A 30 mm round mast sets the height of a screeding blade and slides in a guide on the machine's crossbeam. This is the guide's lower end. It sits on a pad 100 mm wide and 98 mm high, with M8 threads at 72 x 74 mm, and the mast's axis is 30 mm in front of the pad. On the block's front, the same four screws hold an actuator's foot plate. From below, the block takes a wiper of 40 mm outside and 5 mm length, then a bush of 34 mm outside and 20 mm length. From above, it holds a guide tube by a pressed spigot, 48 mm across and just under 50 mm long, in line with the bush. The mast presses sideways on the bush with 2.9 kN, and with 8.3 kN if the blade catches a stone. Slurry runs down the mast. 400 a year.

Bush and guide tube have to share one axis, or the mast binds. A solid block bored from both ends gives that with little work. I saw it from 6061-T6 flat bar and finish it on the mill at 100 x 60 x 98 mm; in aluminium it spares weight on an overhung head.

The mast's 30 mm distance from the pad makes the block 60 mm deep with the bore in its middle. That leaves 6 mm of wall in front of the 48 mm tube socket and behind it. The socket is 50 mm deep, so the spigot can pass on the tube's bending.

A 32 mm bore between the two seats forms a shoulder that stops the bush. Even 8.3 kN on its 30 x 20 mm is only 14 MPa.

Four 9 mm holes run right through, so one set of long screws clamps foot plate, block and pad. They keep 7.5 mm from the socket. The bores are masked when the block is powder-coated, and so are the faces against pad and foot plate: powder creeps under the clamped faces, and the screws would slacken.

The model, in build123d:

```python
"""Guide block. The origin is on the mast's axis at the block's underside, z points up, and the pad's face is at y = 30."""

from build123d import *

GUIDE_SIZE = (100, 60, 98)
GUIDE_BOLTS = (72, 74)
GUIDE_SEAT = 48
GUIDE_SOCKET = 50
BUSH_D, BUSH_L, BUSH_STOP_D, WIPER_D, WIPER_L = 34, 20, 32, 40, 5  # wrapped bushes against shoulders, and wipers
CLEAR = {3: 3.2, 4: 4.5, 5: 5.5, 6: 6.6, 8: 9, 10: 11, 12: 13.5}
LEAD_IN = 0.5
X, Y, Z = Vector(1, 0, 0), Vector(0, 1, 0), Vector(0, 0, 1)
DOWN = (Align.CENTER, Align.CENTER, Align.MAX)
CUT = Mode.SUBTRACT
BOTH = (1, -1)


def at(origin, z=Z, x=None):
    """The place whose z axis, and x axis if given, point these ways."""
    return Plane(origin, x_dir=x if x is not None else X if abs(z.X) < 0.9 else Y, z_dir=z).location


def corners_of(width, height):
    return [(u * width / 2, v * height / 2) for u in BOTH for v in BOTH]


def rounded(corners):
    """A face through corners (x, y), or (x, y, radius) where one is rounded."""
    with BuildSketch() as face:
        Polygon(*[c[:2] for c in corners], align=None)
        for x, y, radius in (c for c in corners if len(c) > 2):
            fillet(face.vertices().sort_by_distance((x, y, 0))[0], radius)
    return face.sketch


def holes(diameter, depth, places):
    """Holes that go down from places: Locations, or (x, y) on a plate of this thickness."""
    with Locations(*[p if isinstance(p, Location) else (*p, depth) for p in places]):
        Cylinder(diameter / 2, depth, align=DOWN, mode=CUT)


def lead_ins(diameter, places, size=LEAD_IN):
    """Chamfers the mouths of holes that go down from places."""
    with Locations(*places):
        Cone(diameter / 2, diameter / 2 + size, size, align=DOWN, mode=CUT)


BUSH_SEAT = [(WIPER_D / 2 + LEAD_IN, 0), (WIPER_D / 2, LEAD_IN), (WIPER_D / 2, WIPER_L), (BUSH_D / 2 + LEAD_IN, WIPER_L), (BUSH_D / 2, WIPER_L + LEAD_IN), (BUSH_D / 2, WIPER_L + BUSH_L),
             (BUSH_STOP_D / 2, WIPER_L + BUSH_L)]  # inward from the face

with BuildPart() as block:
    width, depth, height = GUIDE_SIZE
    with BuildSketch():
        RectangleRounded(width, depth, 2)
    extrude(amount=height)
    revolve(Plane.XZ * rounded([(0, 0), *BUSH_SEAT, (BUSH_STOP_D / 2, height), (0, height)]), Axis.Z, mode=CUT)
    holes(GUIDE_SEAT, GUIDE_SOCKET, [Pos(0, 0, height)])
    lead_ins(GUIDE_SEAT, [Pos(0, 0, height)])
    holes(CLEAR[8], depth, [at((x, -depth / 2, height / 2 + z), -Y) for x, z in corners_of(*GUIDE_BOLTS)])

result = block.part
```
